A cargo robot's hull has a closed chain bay along each side. This wall parts the bay from the middle of the hull. Datum: the axle line, midway between the axles.

- Floor: 130 mm below the datum out to ±466 mm, then rising 20 degrees to the end plates at ±598 mm. Top plate: 106 mm above.
- At ±515 mm, a 75 mm bearing boss is welded on the bay side. Its 62 mm seat is bored right through afterwards.
- At ±323 mm, a gearmotor with a 48 mm spigot and four M8 bolts on a 100 mm circle. It moves 12 mm along the hull to tension the chain.
- The chain pulls 3.7 kN between the two. A welded channel takes the bending.
- At ±234 mm, a 2 mm bulkhead is welded across the bay, its thickness toward the datum. The two close the chains off from the controllers between them.
- Two controllers, 170 mm long and 88 mm high with sockets, go through the wall at ±115 mm. They pass with their undersides 68 mm below the datum, then drop 50 mm. Their cables follow.
- Water round the controllers must reach the hull's drain.
- 300 a year.

The wall has to be weldable to the floor and end plates, and it carries the chain's pull in its own plane. I laser-cut it flat from 2 mm S235, so every opening comes in one cut and is placed true to the others.

At each gearmotor, a 48.5 mm wide slot takes the spigot and four 9 mm slots take the bolts, all with 12 mm of travel. Beside them 170 mm of height is left, so 3.7 kN gives 3,700 / (170 x 2) = 11 MPa. The channel deals with bending, so thicker sheet would only add mass.

The hole behind each bearing boss is 64 mm, so the tool that bores the 62 mm seat runs out without touching the wall.

One window, 420 x 186 mm with 20 mm corners, lets both controllers through and leaves room for hands and cables. It ends 22 mm short of the bulkheads, so the chains stay closed off, and 52 mm short of the nearest bolt slot. Below it, a 24 x 8 mm slot close to the floor lets the water out.

The model, in build123d:

```python
"""Inner wall."""

from math import radians, tan
from build123d import *

TYRE_R = 280
WHEELBASE = 1030
AXLE_Y, AXLE_Z = WHEELBASE / 2, TYRE_R
CLEAR = {3: 3.4, 4: 4.5, 5: 5.5, 6: 6.6, 8: 9, 10: 11}  # ISO 273 medium
SHEET = 2
HULL_L = 1200
HULL_BOTTOM = 150
HULL_TOP = 388
SLOPE = 20
BAY_NOSE = 198
END_Y, WALL_TOP = HULL_L / 2 - SHEET, HULL_TOP - SHEET
WINDOW_L, WINDOW_Z = 420, (180, 366)
LIMBER_L, LIMBER_Z = 24, (154, 162)  # a slot under the window drains the controllers' well into the belly
DRAIN_AT = (200, 0)
CENTRES = 192
BEARING_PASSAGE = 64
GEARBOX_CIRCLE = 100
GEARBOX_SPIGOT = (48, 10)
TENSION = 12
GEARBOX_BOLTS = [(GEARBOX_CIRCLE / 2 * i, GEARBOX_CIRCLE / 2 * j) for i, j in ((1, 0), (0, 1), (-1, 0), (0, -1))]  # each lies 11 clear of the chain


def knee(nose):
    """How far from the middle a floor starts to rise toward its nose."""
    return END_Y - (nose - HULL_BOTTOM) / tan(radians(SLOPE))


def floor_line(nose):
    return [(-END_Y, nose - HULL_BOTTOM), (-knee(nose), 0), (knee(nose), 0), (END_Y, nose - HULL_BOTTOM)]


BAY_LINE = floor_line(BAY_NOSE)


def wall_outline():
    """A side wall, about the middle of the axle line."""
    with BuildSketch() as outline:
        Polygon(*[(y, z + HULL_BOTTOM - AXLE_Z) for y, z in BAY_LINE], (END_Y, WALL_TOP - AXLE_Z), (-END_Y, WALL_TOP - AXLE_Z), align=None)
    return outline.sketch


WALL_ENDS = (Pos(-AXLE_Y, 0), Pos(AXLE_Y, 0) * Rot(0, 0, 180))


def gearbox_slots():
    """The gearmotor slides in these to tension its chain."""
    with BuildSketch() as slots:
        with Locations((CENTRES, 0)):
            SlotCenterToCenter(TENSION, GEARBOX_SPIGOT[0] + 0.5)
            with Locations(*GEARBOX_BOLTS):
                SlotCenterToCenter(TENSION, CLEAR[8])
    return slots.sketch


with BuildPart() as part:
    with BuildSketch():
        add(wall_outline())
        with Locations((0, sum(WINDOW_Z) / 2 - AXLE_Z)):
            RectangleRounded(WINDOW_L, WINDOW_Z[1] - WINDOW_Z[0], 20, mode=Mode.SUBTRACT)
        with Locations((DRAIN_AT[1], sum(LIMBER_Z) / 2 - AXLE_Z)):
            SlotOverall(LIMBER_L, LIMBER_Z[1] - LIMBER_Z[0], mode=Mode.SUBTRACT)
        with Locations(*WALL_ENDS):
            Circle(BEARING_PASSAGE / 2, mode=Mode.SUBTRACT)
            add(gearbox_slots(), mode=Mode.SUBTRACT)
    extrude(amount=SHEET)

result = part.part
```
